Oil enters and leaves the turning barrel of a 343 bar piston motor through a fixed plate on the motor's head. Design that plate; 3,000 are needed a year.

- The barrel's face runs 8 mm from the head's face, at up to 1,900 rpm. It touches on a ring from 87 to 121 mm across, with nine slots 10 mm wide, each spanning 27°.
- The head has two opposite kidneys, 10 mm wide, on a 104 mm circle. Their end radii are centred 63° to each side of their middles.
- The rear bearing's outer ring, 62 mm across, stands 4 mm out of the head.
- A 6 mm dowel stands 5 mm out of the head, 69 mm from the axis, midway between the kidneys.
- The recess is 151 mm across.
- Oil pressure must hold the plate on the head, not lift it.
- Pressure in each bore must change gradually.
- Oil that collects inside the barrel must drain to the plate's rim.
- It must not fit the wrong way round.

The plate is solid CuAl10 bronze, which runs well against a hard steel barrel. It is turned, and its kidneys are milled.

Pressure acts on both faces. On the barrel's side the sealing lands beside the kidneys are 3.5 mm wide. On the back a ring from 89 to 119 mm across stands 1 mm proud and leaves lands of only 2.5 mm. The smaller area behind means that the oil presses the plate onto the head.

Between the kidneys' ends lie 43° of solid face. A slot spans 27°, so it cannot join the two kidneys directly. V notches, 1.6 mm deep at the kidneys and running out to nothing, open each bore little by little.

The 62.1 mm bore centres the plate on the bearing ring. The dowel's hole is blind, 5 mm deep where the plate is 7 mm thick, so the plate seats one way only.

A 6 mm hole inside the barrel's sealing ring leads to a groove 3 mm deep across the back, which drains to the rim without cutting the running face.

CAD program (CadQuery, mm):

```python
"""Port plate. A hole and a groove between the kidneys drain the room inside the barrel.

Drawn from its running face, z = 0, up to the head's face, z = 8.
JOINT and PORT_FACE are the heights of these two faces in the whole motor; only their difference counts here.
"""

from math import cos, radians, sin
import cadquery as cq

UP = (0, 0, 1)
JOINT = -10
BORE_CIRCLE_R = 52
PORT_FACE = -18
KIDNEY_W = 10
KIDNEY_ANGLE = 63
PORT_PLATE_R = 74.5
DOWEL_R = 69
DOWEL_OUT = 5
NOTCH_FROM, NOTCH_TO, NOTCH_D = 66, 77.5, 2  # V notches at the kidneys' ends, through which a bore changes its pressure gradually
BACK_LAND = 2.5
REAR_OUTSIDE = 62


def polar(r, angle, z=0):
    return (r * cos(radians(angle)), r * sin(radians(angle)), z)


def land_edges(land):
    return BORE_CIRCLE_R - KIDNEY_W / 2 - land, BORE_CIRCLE_R + KIDNEY_W / 2 + land


PORT_PLATE_BORE_R, PORT_PLATE_T, BLEED_W, BLEED_D, BLEED_R = REAR_OUTSIDE / 2 + 0.05, JOINT - PORT_FACE, 6, 3, 38
DOWEL_HOLE_D, DOWEL_HOLE_DEPTH = 6.2, DOWEL_OUT + 1  # blind, so that the plate seats one way only
NOTCHES = [[polar(BORE_CIRCLE_R, middle + way * a, z) for a, z in ((NOTCH_FROM, NOTCH_D), (NOTCH_TO, 0))] for middle in (0, 180) for way in (-1, 1)]  # keel of each, from deep to tip


def kidney():
    inner, outer = land_edges(0)
    return (
        cq.Workplane("XY")
        .moveTo(*polar(outer, -KIDNEY_ANGLE)[:2])
        .threePointArc(polar(outer, 0), polar(outer, KIDNEY_ANGLE))
        .tangentArcPoint(polar(inner, KIDNEY_ANGLE), relative=False)
        .threePointArc(polar(inner, 0), polar(inner, -KIDNEY_ANGLE))
        .tangentArcPoint(polar(outer, -KIDNEY_ANGLE), relative=False)
        .close()
        .extrude(PORT_PLATE_T)
    )


def notch(deep, tip):
    along = cq.Vector(*tip) - cq.Vector(*deep)
    profile = (
        cq.Workplane(cq.Plane(origin=deep, xDir=UP, normal=(along.x, along.y, 0)))
        .polyline([(0, 0), (-2 * NOTCH_D, -2 * NOTCH_D), (-2 * NOTCH_D, 2 * NOTCH_D)])
        .close()
    )
    return cq.Workplane(obj=cq.Solid.extrudeLinear(profile.val(), [], along))


land_inner, land_outer = land_edges(BACK_LAND)
plate = (
    cq.Workplane("XY")
    .circle(PORT_PLATE_R)
    .circle(PORT_PLATE_BORE_R)
    .extrude(PORT_PLATE_T - 1)
    .union(cq.Workplane("XY").circle(land_outer).circle(land_inner).extrude(PORT_PLATE_T))
)

plate = plate.cut(kidney()).cut(kidney().rotate((0, 0, 0), UP, 180))

bleed_hole = cq.Workplane("XY").center(0, -BLEED_R).circle(BLEED_W / 2).extrude(PORT_PLATE_T)
bleed_groove = (
    cq.Workplane("XY")
    .box(BLEED_W, PORT_PLATE_R, BLEED_D, centered=(True, False, False))
    .translate((0, -BLEED_R - PORT_PLATE_R, PORT_PLATE_T - BLEED_D))
)
plate = plate.cut(bleed_hole).cut(bleed_groove)

for deep, tip in NOTCHES:
    plate = plate.cut(notch(deep, tip))

dowel_hole = (
    cq.Workplane("XY", origin=(0, DOWEL_R, PORT_PLATE_T))
    .circle(DOWEL_HOLE_D / 2)
    .extrude(-DOWEL_HOLE_DEPTH)
)
result = plate.cut(dowel_hole)
```
